A vacuum chamber is screwed down on three fixed supports. We want a fourth, adjustable one under its front lug, which steadies the chamber without lifting it off the other three.

Take the deck's top face as zero. The lug's flat underside is nominally at 47 mm, but it is welded on, so its height varies a little. The lug covers the support from above. On the deck stands a block 12 mm high with a 9 mm hole, and on that an M8 lock nut 6.8 high. Below, an M8 sliding nut sits in the deck's slot between -0.7 and -7, and the slot's floor is at -9. The rim of the pump's flange passes 21.5 mm from the support's axis.

The worst load is about 1 kN downward, when someone pushes the lid toward this side. During a bake the lug may reach 150 °C, while the aluminium deck should stay cool. One per chamber, 40 a year.

The lug's height varies, so a fixed fourth support would either hang free or lift the chamber. This one is a jack: a 54.5 mm post, screwed up until it touches the lug and then locked.

It is turned from 10 mm stainless bar. The lower 33 mm is M8 and passes through lock nut and block into the sliding nut. The thread ends 6.7 mm above the lock nut, so the nut can be backed off while the post is turned. The foot stops 1.5 mm short of the slot's floor, so it can also go down a little.

The lug hides the top end, so the post is turned from the side, by two flats 8 mm apart and 7 long.

At the thread's root, 1000 N / 33 mm² = 30 MPa. Stainless steel also conducts poorly: in a bake about 16 W/m K x 78.5 mm² x 130 K / 47 mm = 3.5 W reaches the deck.

CAD program (CadQuery, mm):

```python
"""Post. A jack: it is screwed up against the front lug by its flats, and locked.

z = 0 is the post's foot, 7.5 below the deck's top; SHELL_Z and TOP_Z are heights above the floor.
"""

import cadquery as cq

SHELL_Z = 962
PLATE_T = 7
BAR = 30
SLOT_DEPTH = 9
TOP_Z = 885
DECK = TOP_Z + BAR / 2
POST_D = 10
POST_THREAD = 33
LUG_T = 8
POST_FLATS, POST_FLATS_L = 8, 7
POST_Z = DECK - SLOT_DEPTH + 1.5
LUG_Z = SHELL_Z - PLATE_T - LUG_T
POST_L = LUG_Z - POST_Z


def turned(points):
    """A solid of revolution about z, from a closed outline of (radius, z)."""
    return cq.Workplane("XZ").polyline(points).close().revolve(360, (0, 0), (0, 1))


POST_OUTLINE = [(3.2, 0), (4, 0.8), (4, POST_THREAD), (POST_D / 2, POST_THREAD + 1), (POST_D / 2, POST_L)]

blank = turned([(0, 0), *POST_OUTLINE, (0, POST_L)])
flats = (
    cq.Workplane("XY", origin=(0, 0, POST_L))
    .rarray(1, POST_FLATS + POST_D, 1, 2)
    .rect(POST_D, POST_D)
    .extrude(-POST_FLATS_L)
)

result = blank.cut(flats)
```
